- One sheet of the stator core in a ten-pole servo motor; the stack is about 37 mm high. 6.36 million sheets a year.
- Datum: shaft axis, y up.
- Rotor: 46.1 mm across, 6000 rpm, so the field alternates at up to 500 Hz.
- Winding: twelve coils, one round each tooth, 42 turns of 0.75 mm wire, laid by a needle that needs 1.8 mm between finished coils. Slot film is 0.25 mm thick.
- Frame: aluminium, 75 mm bore, shrunk on hot. It runs at about 90 °C and must still grip.
- A 3 mm pin through the frame's underside, at x -11.5, ends 34 mm below the axis. It must set the stator's angle and be able to take 8.36 N m.
- End insulators enter by four 1.5 mm pegs on a 68.6 mm circle, at 45 degrees and every quarter turn.

At 500 Hz eddy losses call for thin sheet, so this is 0.35 mm M270-35A, stamped; 106 sheets make 37.1 mm.

- The outside is 75.09 mm. Aluminium outgrows steel by about 0.06 mm over 70 °C on this diameter, so roughly 0.03 mm of the 0.09 mm interference remains hot.
- The 47 mm bore leaves a 0.45 mm air gap.
- Teeth are 5.4 mm wide. The yoke carries about half of a tooth's flux. It is 3.2 mm deep behind the slots, more than half a tooth, and about 2.6 mm at the pin's notch, just under half.
- Slot openings are 2.6 mm, which lets needle and wire in.
- The slot has about 90 mm² for two coil sides with 37 mm² of copper, room for film and the needle's path.
- A notch 3.1 mm wide takes the pin. Its 0.05 mm a side at 35 mm radius holds the angle within 0.1 degree.
- The four 1.6 mm peg holes lie behind teeth, where the yoke is thickest.

The part in FreeCAD (millimetres):

```python
"""Stator lamination."""

import FreeCAD as App
import Part
from FreeCAD import Vector
from math import acos, cos, degrees, radians, sin, tan

SQUARE = 80
FRAME_BORE = 75
PIN_PLAY = 0.1
KEY_PIN_D = 3
KEY_PIN_LENGTH = 6
KEY_PIN_X = -11.5
SLOTS = 12
STATOR_SHEET = 0.35
STATOR_BORE = 47
SHRINK_FIT = 0.09
STATOR_D = FRAME_BORE + SHRINK_FIT
TOOTH_W, SHOE_BACK, SHOE_TIP, SLOT_OPENING, SLOT_END = 5.4, 24.4, 1, 2.6, 33.2
SLOT_R, SLOT_END_R, PUNCH_R = 0.5, 2, 0.25
SLOT_ANGLES = [k * 360 / SLOTS for k in range(SLOTS)]
TEETH = [angle + 180 / SLOTS for angle in SLOT_ANGLES]
BOBBIN_PEG_CIRCLE = 68.6
BOBBIN_PEG_HOLE = 1.6

AXIS = Vector(0, 0, 1)


def polar(r, angle):
    return r * cos(radians(angle)), r * sin(radians(angle))


def turned(point, angle):
    """A point, or a corner with its radius, turned about the axis."""
    x, y, *radius = point
    c, s = polar(1, angle)
    return (x * c - y * s, x * s + y * c, *radius)


def rounded_polygon(corners):
    """A face from corners (x, y, radius)."""
    points = [Vector(x, y, 0) for x, y, radius in corners]
    bends = []
    for i, point in enumerate(points):
        radius = corners[i][2]
        back = (points[i - 1] - point).normalize()
        ahead = (points[(i + 1) % len(points)] - point).normalize()
        half_angle = back.getAngle(ahead) / 2
        setback = radius / tan(half_angle)
        middle = point + (back + ahead).normalize() * (radius / sin(half_angle) - radius)
        bends.append((point + back * setback, middle, point + ahead * setback))
    edges = []
    for i, (start, middle, end) in enumerate(bends):
        edges.append(Part.LineSegment(bends[i - 1][2], start).toShape())
        if corners[i][2] > 0:
            edges.append(Part.Arc(start, middle, end).toShape())
    return Part.Face(Part.Wire(edges))


def slot_corners():
    """The slot on +x, from one side of its opening round to the other."""
    half = [(STATOR_BORE / 2 - 1, SLOT_OPENING / 2, 0), (STATOR_BORE / 2 + SHOE_TIP, SLOT_OPENING / 2, PUNCH_R),
            *[turned((x, -TOOTH_W / 2, SLOT_R), TEETH[0]) for x in (SHOE_BACK, SLOT_END)]]
    return [*half, (SLOT_END / cos(radians(TEETH[0])), 0, SLOT_END_R), *[(x, -y, r) for x, y, r in half[::-1]]]


def key_notch_corners():
    half, floor = (KEY_PIN_D + PIN_PLAY) / 2, KEY_PIN_LENGTH - SQUARE / 2 + 0.1
    return [(KEY_PIN_X + x, y, PUNCH_R) for x, y in ((-half, floor), (-half, -FRAME_BORE / 2), (half, -FRAME_BORE / 2), (half, floor))]


def toothed_ring(outside):
    disc = Part.makeCylinder(outside / 2, STATOR_SHEET)
    # The seam of the rim lies in the key notch
    disc.rotate(Vector(0, 0, 0), AXIS, -degrees(acos(KEY_PIN_X / (outside / 2))))
    ring = disc.cut(Part.makeCylinder(STATOR_BORE / 2, STATOR_SHEET))
    slot = rounded_polygon(slot_corners()[::-1]).extrude(AXIS * STATOR_SHEET)
    return ring.cut([slot.rotated(Vector(0, 0, 0), AXIS, angle) for angle in SLOT_ANGLES])


key_notch = rounded_polygon(key_notch_corners()).extrude(AXIS * STATOR_SHEET)
peg_holes = [Part.makeCylinder(BOBBIN_PEG_HOLE / 2, STATOR_SHEET, Vector(*polar(BOBBIN_PEG_CIRCLE / 2, angle), 0))
             for angle in (45, 135, 225, 315)]
lamination = toothed_ring(STATOR_D).cut([key_notch, *peg_holes])

result = lamination
Part.show(result)
```
